The body of a robot's carton gripper spreads vacuum from one ejector to 32 suction nozzles. Seen from the plate's centre, it hangs on four M10 studs, 15 mm long, at x ±170 and y ±125 mm. Below it lies a 440 × 320 mm sheet with nozzles out to x ±168 and y ±72 mm, held by M5 screws at x ±60 and ±180 with y ±110, and at x ±207 with y 0. An M18 × 1 carton sensor looks down at x 0, y 128. On top sit the ejector, with a 20 mm port and four M5 screws on 134 × 40 mm, and a hose clamp with a 12 mm long M10 stud. The grip reaches 1.6 kN in a hall that is hosed down. Quantity: 800 a year.

All nozzles need the same vacuum, so they share one shallow chamber instead of drilled channels. I mill it from 6061-T6 plate; at 800 a year this needs no tooling, and the aluminium keeps the load on the arm low.

The plate matches the sheet at 440 × 320 mm. The chamber is 370 × 180 mm and 6 mm deep, and reaches past the outermost nozzles on every side. Round it runs a groove 4 mm wide and 2.4 mm deep, which squeezes a 3 mm O-ring cord by a fifth. Studs, sheet screws and sensor all lie outside this groove, so their holes can't leak.

Ejector and hose clamp reach over the chamber, and their threads must end blind. With 30 mm of thickness, 24 mm remain over the chamber. The deepest hole above it, the clamp's M10, still leaves about 3 mm under its drill point. Powder coating protects the outside.

The model, in CadQuery:

```python
"""Vacuum plate."""

import math
import cadquery as cq

PITCH = {5: 0.8, 10: 1.5}
DRILL_POINT = 118
SQUEEZE, GROOVE = 0.2, 1.33  # an O-ring's squeeze and the width of its groove, in cords


def polar(radius, angle):
    return radius * math.cos(math.radians(angle)), radius * math.sin(math.radians(angle))


def corners(length, width):
    return [(i * length / 2, j * width / 2) for i, j in ((1, 1), (-1, 1), (-1, -1), (1, -1))]


CLAMP_THREAD = 10
POSTS = (340, 250)
BOX, CORNER = (440, 320, 30), 12
CHAMBER, CHAMBER_CORNER = (370, 180, 6), 20
RING_OUT, CORD = 7, 3
SCREWS = [(x, y) for x in (-180, -60, 60, 180) for y in (-110, 110)] + [(-207, 0), (207, 0)]
EJECTOR_AT, EJECTOR_SCREWS = (-135, -60), (134, 40)
PORT = 20
SENSOR, SENSOR_THREAD = (0, 128), 18
CLAMP = (80, 130)

top = cq.Plane((0, 0, 0), (1, 0, 0), (0, 0, 1))
ejector = cq.Plane((*EJECTOR_AT, 0), (1, 0, 0), (0, 0, 1))
underside = cq.Plane((0, 0, -BOX[2]), (1, 0, 0), (0, 0, -1))


def tapped_holes(plane, points, d, depth):
    """Blind tapped holes into the plane, with the drill's point below the thread."""
    drill = round(d - PITCH[d] + 0.01, 1)
    deep = depth + 3 * PITCH[d]
    tip = deep + drill / 2 / math.tan(math.radians(DRILL_POINT / 2))
    tool = (
        cq.Workplane("XZ")
        .polyline([(0, 0), (d / 2, 0), (d / 2, -depth), (drill / 2, -depth), (drill / 2, -deep), (0, -tip)])
        .close()
        .revolve(360, (0, 0, 0), (0, 1, 0))
        .val()
    )
    return cq.Workplane(plane).pushPoints(points).eachpoint(lambda loc: tool.moved(loc))


def round_chamber(out, height):
    """The vacuum chamber's outline, so much further out, raised from the underside."""
    return (
        cq.Workplane("XY", origin=(0, 0, -BOX[2]))
        .rect(CHAMBER[0] + 2 * out, CHAMBER[1] + 2 * out)
        .extrude(height)
        .edges("|Z")
        .fillet(CHAMBER_CORNER + out)
    )


plate = cq.Workplane("XY").rect(*BOX[:2]).extrude(-BOX[2]).edges("|Z").fillet(CORNER)

# vacuum chamber and the O-ring's groove around it
half = round(GROOVE * CORD) / 2
groove_depth = (1 - SQUEEZE) * CORD
groove = round_chamber(RING_OUT + half, groove_depth).cut(round_chamber(RING_OUT - half, groove_depth))
plate = plate.cut(round_chamber(0, CHAMBER[2])).cut(groove)

# port into the chamber, and the sensor's thread right through
port = cq.Workplane(ejector).circle(PORT / 2).extrude(-(BOX[2] - CHAMBER[2]))
sensor = cq.Workplane(top).center(*SENSOR).circle(SENSOR_THREAD / 2).extrude(-BOX[2])
plate = plate.cut(port).cut(sensor)

# tapped holes: posts, ejector, clamp, suction plate
plate = (
    plate.cut(tapped_holes(top, corners(*POSTS), 10, 17))
    .cut(tapped_holes(ejector, corners(*EJECTOR_SCREWS), 5, 10))
    .cut(tapped_holes(top, [polar(*CLAMP)], CLAMP_THREAD, 14))
    .cut(tapped_holes(underside, SCREWS, 5, 14))
)

result = plate
```
